Two displacers of a helium refrigerator move together, one behind the other in separate bores. This link connects them, carries the smaller one's seal and lets helium through. The bores are never perfectly in line, so the joint to the larger displacer needs a little float.

Datum: the smaller displacer's warm end face.

- Smaller displacer: phenolic laminate, 21.8 mm outside, M18 × 1 internal thread 10 mm deep. Inside it a spring, 11.6 mm outside, starts 11 mm below the face, needs 12 mm of length and pushes with 47 N.
- Seal: 19 × 22 × 4 mm, against the face.
- Bore: 22 mm. At full stroke it ends only 6.6 mm from the face.
- Larger displacer: its face is at 33 mm, with a socket 16 mm wide and 17 mm deep. A 5 mm pin crosses the socket 8 mm in. Gas continues through a 9 mm hole.

The link sees up to 150 N each way, 72 times a minute, near 80 K in dry helium. 600 a year.

I make the link of phenolic laminate, as the small displacer is, so both sides of their thread shrink alike on cooling. It is turned from rod, and the pin hole is drilled in a jig.

The M18 × 1 plug is 8 mm long. A 19 mm land of 4.2 mm follows directly, so at full stroke the seal is still 2.4 mm inside the bore. The body then runs at 21.8 mm to 32.7 mm, 0.3 mm short of the larger displacer's face.

The neck is 15.8 mm in the 16 mm socket and 16.3 mm long, and ends 1 mm short of the socket's floor. With a 5.05 mm hole on the 5 mm pin, it floats a tenth of a millimetre each way along the pin. It must also tilt slightly about the pin, so that the small displacer finds its own bore. A shoulder that lay on the larger displacer's face would prevent that, as each push would square the link against it, hence the 0.3 mm gap. The neck's play allows a tilt of 0.1 / 8 = 0.0125 rad, or 0.7°, which takes only 0.13 mm of the gap at the shoulder's edge. The pin takes the push as well as the pull: 150 N on 2 × 3.4 × 5 = 34 mm² of the neck's walls is 4.4 MPa, little for the laminate.

A 9 mm hole runs right through. The pin crosses it but leaves 21 mm² open. At the plug it widens to 12 mm, 9 mm deep, which houses the spring.

The most heavily loaded section, at the thread relief, has 101 mm². Drive and spring together give 197 / 101 = 2 MPa.

The part in CadQuery (millimetres):

```python
"""Displacer link."""

import cadquery as cq

PLAY = 0.05
RUN_OUT, UNDERCUT = 2, 0.5  # thread reliefs
STATION1_X = 180
STATION1_T = 8
STATION2_X = 53
STATION2_T = 8
TUBE1_X, END2_X = STATION1_X + STATION1_T, STATION2_X + STATION2_T
DISP2_D = 21.8
DISP2_L = 94
REGEN2_D = 17
REGEN2_Z = 12.5
CAP_PITCH = 1
CAP_THREAD = 8
LAND_L = 4.2
LAND2_D = 19
FILTER_T = 2
SHOT_L = 64.5
FELT_T = 2
SPRING_WELL = 12
FELT_Z = REGEN2_Z + FILTER_T + SHOT_L
BED_TOP = FELT_Z + FELT_T + FILTER_T
LINK_L = TUBE1_X - END2_X - DISP2_L
LINK_GAP = 0.3  # from shoulder to larger displacer, so that the link can tilt about its pin
LINK_NECK = 16
LINK_BORE = 9
LINK_PIN = 5
LINK_PIN_Z = 8
VALVE_SPRING = dict(wire=1.4, outer=11.6, active_coils=4, free_length=18, fitted_length=12)


def displacer_plug(room, land, d, length):
    """Screws into a displacer below z = 0 and traps the seal on its land."""
    thread = room + CAP_PITCH
    return (
        cq.Workplane("XY", origin=(0, 0, -CAP_THREAD))
        .circle(thread / 2).extrude(CAP_THREAD - RUN_OUT)
        .faces(">Z").workplane().circle((room - UNDERCUT) / 2).extrude(RUN_OUT)
        .faces(">Z").workplane().circle(land / 2).extrude(LAND_L)
        .faces(">Z").workplane().circle(d / 2).extrude(length - LAND_L)
        .edges("<Z or >Z").chamfer(0.7)
    )


SPRING_FLOOR = BED_TOP + VALVE_SPRING["fitted_length"] - DISP2_L

pin_hole = (
    cq.Workplane("YZ", origin=(0, 0, LINK_L + LINK_PIN_Z))
    .circle((LINK_PIN + PLAY) / 2)
    .extrude(LINK_NECK, both=True)
)

result = (
    displacer_plug(REGEN2_D, LAND2_D, DISP2_D, LINK_L - LINK_GAP)
    .faces(">Z").workplane().circle((LINK_NECK - 0.2) / 2).extrude(LINK_GAP + 2 * LINK_PIN_Z)
    .faces("<Z").workplane().cboreHole(LINK_BORE, SPRING_WELL, CAP_THREAD + SPRING_FLOOR)
    .cut(pin_hole)
)
```
